This piece carries a wheel's gearmotor on the end of a suspension arm, and must come off sideways with it in a repair. 600 a year.

Datum: wheel axis, x forward, y up; depth outward from the arm's outer face, in mm.
- Gearbox: 90 square, mounting face at depth 0, nose 64 across, four M8 threads on a 90 circle, turned 3° from the diagonals.
- Arm: ends at x = -50. M10 threads at (-60, 0), (-101, 32) and (-101, -19); fixed 8 mm dowels at (-64, 33) and (-64, -21).
- Wheel: 180 across. Its rim starts at depth 24 and is open inside to 142 across; its web starts at depth 31.
- Loads: 3 kN upward at the wheel, and 108 N m of peak drive torque.
- Dry warehouse, with floor dust.

The wheel leaves 24 mm of depth, and inside its rim one M10 head needs 10 mm of the 31 mm before the web. A 19.05 mm plate leaves 5 mm to the rim and 2 mm between head and web. A 22 mm plate would put the head into the web.

It is laser-cut from S355 and drilled. The 64 mm bore and the dowel holes are then finished in one set-up, so the axle sits true to the arm. The dowel holes are reamed to 8.03 mm, which lets the plate slip off dowels that stay behind.

If the screws' grip slips, the dowels carry the load in the plate's plane. At worst, 3 kN x 64 mm plus 108 N m makes 300 N m. Over their 54 mm spacing that is 5.6 kN each, or about 6.5 kN with the wheel's direct load and thrust: 130 MPa in shear.

The outline follows the gearbox in front and narrows to a 77 mm high tail over the arm. At the dowel holes the 300 N m bend it to about 23 MPa.

The part in FreeCAD (millimetres):

```python
"""Drive plate. About the axle. With side panel and wheel off, three screws free it, and it comes out sideways with the gearmotor."""

import math
import FreeCAD as App
import Part
from FreeCAD import Vector


def polar(r, angle):
    return r * math.cos(math.radians(angle)), r * math.sin(math.radians(angle))


def circle_of(d, count, start=0):
    return [polar(d / 2, start + k * 360 / count) for k in range(count)]


T_ARM = 19.05
CLEAR = {3: 3.4, 4: 4.5, 5: 5.5, 6: 6.6, 8: 9, 10: 11}
DOWEL_PLAY = 0.03  # in the piece that comes off its dowels
JOINT_DOWEL_D = 8
JOINT_SCREWS, JOINT_DOWELS = [(-60, 0), (-101, 32), (-101, -19)], [(-64, 33), (-64, -21)]  # from the axle; the heads lie inside and outside the wheel's rim
DRIVE_TILT = 3  # the motor rises a little toward its tail, to clear the belly
DRIVE_BOX = 90
DRIVE_NOSE_D = 64
DRIVE_SCREWS = circle_of(90, 4, 45 + DRIVE_TILT)


def outline(corners):
    """A face through corners (x, y, radius)."""
    points = [Vector(x, y, 0) for x, y, radius in corners]
    arcs = []
    for i, (x, y, radius) in enumerate(corners):
        corner = points[i]
        back = (points[i - 1] - corner).normalize()
        ahead = (points[(i + 1) % len(points)] - corner).normalize()
        inward = (back + ahead).normalize()
        angle = back.getAngle(ahead) / 2
        reach = radius / math.tan(angle)
        middle = corner + inward * (radius / math.sin(angle) - radius)
        arcs.append((corner + back * reach, middle, corner + ahead * reach))
    edges = []
    for i, (start, middle, end) in enumerate(arcs):
        edges.append(Part.Arc(start, middle, end).toShape())
        edges.append(Part.LineSegment(end, arcs[(i + 1) % len(arcs)][0]).toShape())
    return Part.Face(Part.Wire(edges))


DRIVE_PLATE_HOLES = [(DRIVE_SCREWS, CLEAR[8]), (JOINT_SCREWS, CLEAR[10]),
                     (JOINT_DOWELS, JOINT_DOWEL_D + DOWEL_PLAY)]
LEAD_IN = 0.5


def lead_in(part, d, z):
    """The mouth, at height z, of each bore of diameter d."""
    return [e for e in part.Edges if isinstance(e.Curve, Part.Circle)
            and abs(e.Curve.Radius - d / 2) < 0.001 and abs(e.Curve.Center.z - z) < 0.001]


half, rear, low = DRIVE_BOX / 2, JOINT_SCREWS[2][0] - 13, JOINT_SCREWS[2][1] - 13
plate = outline([(rear, low, 10), (-half - 12, low, 10), (-half, -half, 10), (half + 3, 3 - half, 12), (half + 3, half, 12), (rear, half, 10)]).extrude(Vector(0, 0, T_ARM))
plate = plate.cut(Part.makeCylinder(DRIVE_NOSE_D / 2, T_ARM + 2, Vector(0, 0, -1)))
plate = plate.Solids[0]
plate = plate.makeChamfer(LEAD_IN, [edge for z in (0, T_ARM) for edge in lead_in(plate, DRIVE_NOSE_D, z)])
plate = plate.cut([Part.makeCylinder(d / 2, T_ARM + 2, Vector(x, y, -1)) for spots, d in DRIVE_PLATE_HOLES for x, y in spots])

result = plate
Part.show(result)
```
